Spray from the bows of a small catamaran must be kept off the equipment on its deck. This half of the shield covers the starboard side and is bonded to its mirror twin at the boat's centreline. Measure from the forward cross tube's axis at the centreline. A hanger on the tube offers a flat tab whose front face is 12 mm ahead of the axis; two M3 screws come through it from behind, 130.5 and 139.5 mm out and 20 mm up. That hanger is 15 mm in radius and reaches 24.5 mm ahead. The tube is 22 mm in diameter and runs on outboard into the hull's tube bracket, which begins 201 mm out. The hull's own side stands 190 mm out and reaches up to 23 mm below the axis, and a turning bottle carousel comes within 57 mm aft of the axis. A small wave met at walking pace pushes on this half with about 20 N. Five are required yearly.

A flat plate would throw water up and flex. I fold the shield into two facets that meet in a nose, and sweep the nose back from 72 mm ahead at the centreline to 29 mm at the outer edge, so water runs off up, down and outward.

The fold also makes it stiff. Between the two hangers, 270 mm apart, 40 N gives 1.35 N·m, which stresses the PETG below 0.5 MPa with a 2.4 mm wall. The half is 182 mm wide and ends 19 mm short of the bracket and 8 mm short of the hull's side. At that end the lower facet's inner face passes 12.2 mm from the axis, which leaves 1.2 mm to the tube.

At the centreline a flange 3 mm thick and 8 mm wide gives the bond its area. The half is printed standing on that flange. A solid pad behind the upper facet meets the tab and holds two M3 inserts; its inboard edge slopes so that it prints without support.

The part in CadQuery (millimetres):

```python
"""Starboard shield."""

import cadquery as cq

INSERT_L = {2: 4, 3: 5, 4: 6, 5: 7}  # heat-set inserts, in holes 1 mm over the thread
INSERT_ROOM = 2.5  # hole below an insert
STRUT_X = 135
HANGER_W = 18
TAB_Y = 12
TAB_Z = 20
TAB_PITCH = 9
SHIELD_T, SHIELD_HALF = 2.4, 182
SHIELD_RIDGE = ((-13, 71), (73, 2), (29, -46))  # top, nose and chin at the centreline, from the fore tube
SHIELD_TRIM = ((-11, 72), (-44, 68))  # blunts the sharp tips
SHIELD_SWEEP = (-44, 8)  # the nose line's run aft and up to the outer edge
SHIELD_TIP_TOP, SHIELD_TIP_CHIN = 38, -37  # heights of the outer corners


def shield_vee(x, inset=0.0, grow=1.0):
    """Top, nose and chin of the shield's two facets at x, as (y, z)."""
    top, nose, chin = (cq.Vector(*p) for p in SHIELD_RIDGE)
    up, down = (top - nose).normalized(), (chin - nose).normalized()
    middle, part = (up + down).normalized(), x / SHIELD_HALF
    here = nose + cq.Vector(*SHIELD_SWEEP) * part
    heights = (top.y + (SHIELD_TIP_TOP - top.y) * part, chin.y + (SHIELD_TIP_CHIN - chin.y) * part)
    ends = [here + way * (grow * (z - here.y) / way.y) for way, z in zip((up, down), heights)]
    shift = middle * (inset / middle.cross(up).Length)
    return [((p + shift).x, (p + shift).y) for p in (ends[0], here, ends[1])]


def vee_loft(start, end, *how):
    """The solid between the shield's vees at two x."""
    return (
        cq.Workplane("YZ", origin=(start, 0, 0))
        .polyline(shield_vee(start, *how))
        .close()
        .workplane(offset=end - start)
        .polyline(shield_vee(end, *how))
        .close()
        .loft(ruled=True)
    )


def make_starboard_shield():
    """The origin is on the fore tube's axis, at the centreline."""
    # takes the two screws from the hanger's tab
    pad = (
        cq.Workplane("XZ", origin=(0, TAB_Y, 0))
        .polyline([
            (STRUT_X - HANGER_W / 2, TAB_Z - 5),
            (STRUT_X + HANGER_W / 2, TAB_Z - 5),
            (STRUT_X + HANGER_W / 2, TAB_Z + 30),
            (STRUT_X - HANGER_W / 2 - 38, TAB_Z + 30),
        ])
        .close()
        .extrude(-50)
        .intersect(vee_loft(0, SHIELD_HALF, 1, 1.2))
    )
    (y0, y1), (z0, z1) = SHIELD_TRIM
    trim = cq.Workplane("XY", origin=(0, y0, z0)).box(SHIELD_HALF, y1 - y0, z1 - z0, centered=False)
    insert_holes = (
        cq.Workplane("XZ", origin=(STRUT_X, TAB_Y, TAB_Z))
        .pushPoints([(-TAB_PITCH / 2, 0), (TAB_PITCH / 2, 0)])
        .circle((3 + 1) / 2)
        .extrude(-(INSERT_L[3] + INSERT_ROOM))
    )
    return (
        vee_loft(0, SHIELD_HALF)
        .cut(vee_loft(0, 3, 8, 1.2))  # leaves a flange at the bonded ridge
        .cut(vee_loft(3, SHIELD_HALF, SHIELD_T, 1.2))
        .union(pad)
        .intersect(trim)
        .cut(insert_holes)
    )


result = make_starboard_shield()
```
